- Cross shaft of a crawler's track drive: a bevel wheel turns it, and a sprocket on each end drives the belt.
- Datum: the shaft's middle; sizes along the axis in mm.
- Bevel wheel: bore 12, from −2 to 14.7, key 4 × 4 × 16. Its teeth push it toward the plus side.
- Two ball bearings 12 × 24 × 6, from 14.7 to 20.7 on each side.
- Two rubbing lip seals for a 12 mm shaft, from 22 to 26 on each side, with wet grit outside. A V-ring that runs on each sprocket, with waterproof grease packed behind it, keeps jet and grit off the seal.
- Sprocket hubs: bore 11, from 26.5 to 37.5 on each side, key 4 × 4 × 10. An M4 set screw in each hub bears on the key and holds the sprocket on. Their teeth are clocked from their keyways and must meet the belt together.
- Torque: 13 N m, 21 at peak; one sprocket may take it all.
- 20 a year.

The seal lips decide the material: they run on the shaft with grit near them, so it must be hard and must not rust. Stainless 420 at 46 HRC does both: a lip asks for about 45 HRC, and for about 55 where grit reaches it, which the V-rings and their grease are there to prevent. It is turned, keyed, hardened, and then ground where bearings, seals and hubs sit.

The weakest section is an 11 mm end with its keyway. Counting only the 8.5 mm round core beside the 2.5 mm slot, 21 N m gives 16 × 21,000/(π × 8.5³) = 174 MPa, which is low for this steel.

Diameters step down outward, so parts slide on from the ends. The seals go on over a thin fitting sleeve, 11 mm inside and 12 outside, put on each end before its key: the keyway's edges and the step, broken by only 0.15 mm, could cut their lips. The bevel wheel's push goes straight into the bearing beside it. A 15 mm collar from −14.7 to −2 stands against the other bearing and keeps the wheel from sliding that way. The step from 12 to 11 mm at each end locates a sprocket, and the set screw keeps it there.

All three keyways lie in one line. They are milled in one set-up, and both sprockets come out clocked alike.

The model, in OpenSCAD:

```openscad
// Drive shaft.

$fn = 96;

BEARING_BORE = 12;  // 6901
KEYWAY_DEEP = 2.5;  // DIN 6885: in the shaft
TIGHT = 0.02;
SLIP = 0.02;
JOURNAL = 0.005;
GEAR_BAY_DEEP = 14.7;
SHAFT_HALF = 37.5;
SHAFT_END_D = 11;
HUB_Y = 26.5;
DRIVE_KEY = 4;
CROWN_KEY_Y = [-1.5, 14.5];
SPROCKET_KEY_Y = [SHAFT_HALF - 10, SHAFT_HALF];

COLLAR_R = 7.5;
COLLAR_TOP = -2;
END_CHAMFER = 0.7;
AXLE_CHAMFER = 0.15;
COLLAR_CHAMFER = 0.3;

AXLE_R = BEARING_BORE / 2 + JOURNAL;
SHAFT_END_R = (SHAFT_END_D - SLIP) / 2;
DRIVE_SHAFT_PROFILE = [
    [0, -SHAFT_HALF],
    [SHAFT_END_R - END_CHAMFER, -SHAFT_HALF],
    [SHAFT_END_R, -SHAFT_HALF + END_CHAMFER],
    [SHAFT_END_R, -HUB_Y],
    [AXLE_R - AXLE_CHAMFER, -HUB_Y],
    [AXLE_R, -HUB_Y + AXLE_CHAMFER],
    [AXLE_R, -GEAR_BAY_DEEP],
    [COLLAR_R - COLLAR_CHAMFER, -GEAR_BAY_DEEP],
    [COLLAR_R, -GEAR_BAY_DEEP + COLLAR_CHAMFER],
    [COLLAR_R, COLLAR_TOP - COLLAR_CHAMFER],
    [COLLAR_R - COLLAR_CHAMFER, COLLAR_TOP],
    [AXLE_R, COLLAR_TOP],
    [AXLE_R, HUB_Y - AXLE_CHAMFER],
    [AXLE_R - AXLE_CHAMFER, HUB_Y],
    [SHAFT_END_R, HUB_Y],
    [SHAFT_END_R, SHAFT_HALF - END_CHAMFER],
    [SHAFT_END_R - END_CHAMFER, SHAFT_HALF],
    [0, SHAFT_HALF]
];
CROWN_KEY_FLOOR = BEARING_BORE / 2 - KEYWAY_DEEP;
SPROCKET_KEY_FLOOR = SHAFT_END_D / 2 - KEYWAY_DEEP;
CROWN_KEYWAY = [CROWN_KEY_Y[0] + DRIVE_KEY / 2, CROWN_KEY_Y[1] - DRIVE_KEY / 2];  // centres of its ends
SPROCKET_KEYWAYS = [
    [SPROCKET_KEY_Y[0] + DRIVE_KEY / 2, SHAFT_HALF + DRIVE_KEY],
    [-SHAFT_HALF - DRIVE_KEY, -SPROCKET_KEY_Y[0] - DRIVE_KEY / 2]
];

// A DIN 6885 keyway, P9, on +x of a shaft along z, between the centres of its ends.
module shaft_keyway(key, floor_x, ends) {
    hull()
        for (z = ends)
            translate([floor_x, 0, z])
                rotate([0, 90, 0])
                    cylinder(d = key - TIGHT, h = key);
}

difference() {
    rotate_extrude()
        polygon(DRIVE_SHAFT_PROFILE);

    shaft_keyway(DRIVE_KEY, CROWN_KEY_FLOOR, CROWN_KEYWAY);
    for (ends = SPROCKET_KEYWAYS)  // in line, so that both sprockets meet a lug together
        shaft_keyway(DRIVE_KEY, SPROCKET_KEY_FLOOR, ends);
}
```
